Needed, 2,000 times a year: the small pinion of a servo's first compound gear, running at up to 6,000 rpm in grease on a fixed, hardened 2 mm m6 pin and carrying 0.055 N m at stall. Taking z 0 at the lower end of its teeth, it drives a 48-tooth wheel (0.3 mm normal module, 20° pressure angle, 20° right-hand helix, shift -0.4) at 4:1, 9.58 mm away, between z 0.45 and 1.95 mm; it is driven by a wheel of 3 mm bore that fills z -1.2 to 0. A loose steel shim with its top at z -1.45 takes the thrust, and the wheel must not touch it; a second loose shim, 0.2 mm thick, lies under another gear at z 2.5. Hardened bores under 3 mm can't be ground in this shop.

Thrust shapes the lower end. The spigot is 1.4 mm long in a 1.2 mm wheel, so it stands 0.2 mm proud and runs on the shim while the wheel stays clear. With the second shim in place, that leaves 0.1 mm of float: as drawn, 0.05 mm under the spigot and 0.05 mm above the teeth.

For 4:1 there are 12 teeth, left-handed at 20°, shifted by +0.4 against undercutting, with tips shortened by 0.15 module. The 2.25 mm face overlaps the wheel at both ends.

The bore is 2.03 mm, reamed before hardening because it can't be ground. The play is a little generous for 6,000 rpm in grease, and the press of the wheel takes some of it back. Between bore and tooth root 0.65 mm remains, and 0.49 mm in the 3.012 mm spigot. The material is 16MnCr5, turned, hobbed and case-hardened; the spigot is ground for a 0.012 mm press.

The part in CadQuery (millimetres):

```python
"""Pinion 1."""

import math
import cadquery as cq

LEAD_IN = 0.3
SEAT_LEAD_IN = 0.2


class Gear:
    def __init__(self, module, teeth, shift, helix, face, backlash, topping=0):
        self.module = module
        self.teeth = teeth
        self.shift = shift
        self.helix = helix
        self.face = face
        self.backlash = backlash
        self.topping = topping


FIRST_HELIX = 15
MIDDLE_HELIX = 20
PRESSURE_ANGLE = 20
FAST_BACKLASH = 0.02
TOPPING = 0.15  # leaves the pinions' tips over 0.45 modules wide, with a tough core under the case
WHEEL_1 = Gear(0.3, 49, -0.45, -FIRST_HELIX, 1.2, FAST_BACKLASH)
PINION_1 = Gear(0.3, 12, 0.4, -MIDDLE_HELIX, 2.25, FAST_BACKLASH, TOPPING)
BORE_1 = 3
PRESS_1 = 0.012
PIN_D = 2
PIN_PLAY_1 = 0.03
SPIGOT_TAPER = 0.08  # of the spigot's lead-in, on the radius
SPIGOT_PROUD = 0.2  # pinion 1 stands so far out under its wheel, and bears on the shim


def pitch_radius(gear):
    return gear.module * gear.teeth / 2 / math.cos(math.radians(gear.helix))


def tip_radius(gear):
    return pitch_radius(gear) + gear.module * (1 + gear.shift - gear.topping)


def root_radius(gear):
    return pitch_radius(gear) + gear.module * (gear.shift - 1.25)


def twist(gear):
    """Degrees that the teeth wind in a millimetre of height."""
    return math.degrees(math.tan(math.radians(gear.helix)) / pitch_radius(gear))


def helical_teeth(gear, z=0):
    """An involute gear that stands on z, with a tooth on +X in its lower face."""
    radius, tip, root = pitch_radius(gear), tip_radius(gear), root_radius(gear)
    angle = math.atan(math.tan(math.radians(PRESSURE_ANGLE)) / math.cos(math.radians(gear.helix)))
    base = radius * math.cos(angle)
    thickness = math.pi * radius / gear.teeth + 2 * gear.shift * gear.module * math.tan(angle) - gear.backlash
    middle = (base + tip) / 2

    def flank(r, tooth, side):
        roll = math.acos(min(base / r, 1))
        half = thickness / (2 * radius) + math.tan(angle) - angle - math.tan(roll) + roll
        a = 2 * math.pi * tooth / gear.teeth + side * half
        return r * math.cos(a), r * math.sin(a)

    section = cq.Workplane("XY", origin=(0, 0, z)).moveTo(*flank(root, 0, -1))
    for tooth in range(gear.teeth):
        section = (
            section.lineTo(*flank(base, tooth, -1))
            .threePointArc(flank(middle, tooth, -1), flank(tip, tooth, -1))
            .lineTo(*flank(tip, tooth, 1))
            .threePointArc(flank(middle, tooth, 1), flank(base, tooth, 1))
            .lineTo(*flank(root, tooth, 1))
        )
        if tooth < gear.teeth - 1:
            section = section.lineTo(*flank(root, tooth + 1, -1))
    return section.close().twistExtrude(gear.face, twist(gear) * gear.face)


def turned(*points):
    """Half a section in the XZ plane, revolved about Z."""
    return cq.Workplane("XZ").polyline(points).close().revolve(360, (0, 0), (0, 1))


gear = PINION_1
seat = BORE_1 + PRESS_1
spigot = -WHEEL_1.face - SPIGOT_PROUD
bore = PIN_D + PIN_PLAY_1

r = seat / 2
pinion = (
    helical_teeth(gear)
    .union(turned((0, 0), (r, 0), (r, spigot + LEAD_IN), (r - SPIGOT_TAPER, spigot), (0, spigot)))
    .faces(">Z")
    .workplane(origin=(0, 0, 0))
    .hole(bore)
    .faces(">Z")
    .edges(cq.selectors.NearestToPointSelector((0, 0, gear.face)))
    .chamfer(SEAT_LEAD_IN)
)

result = pinion
```
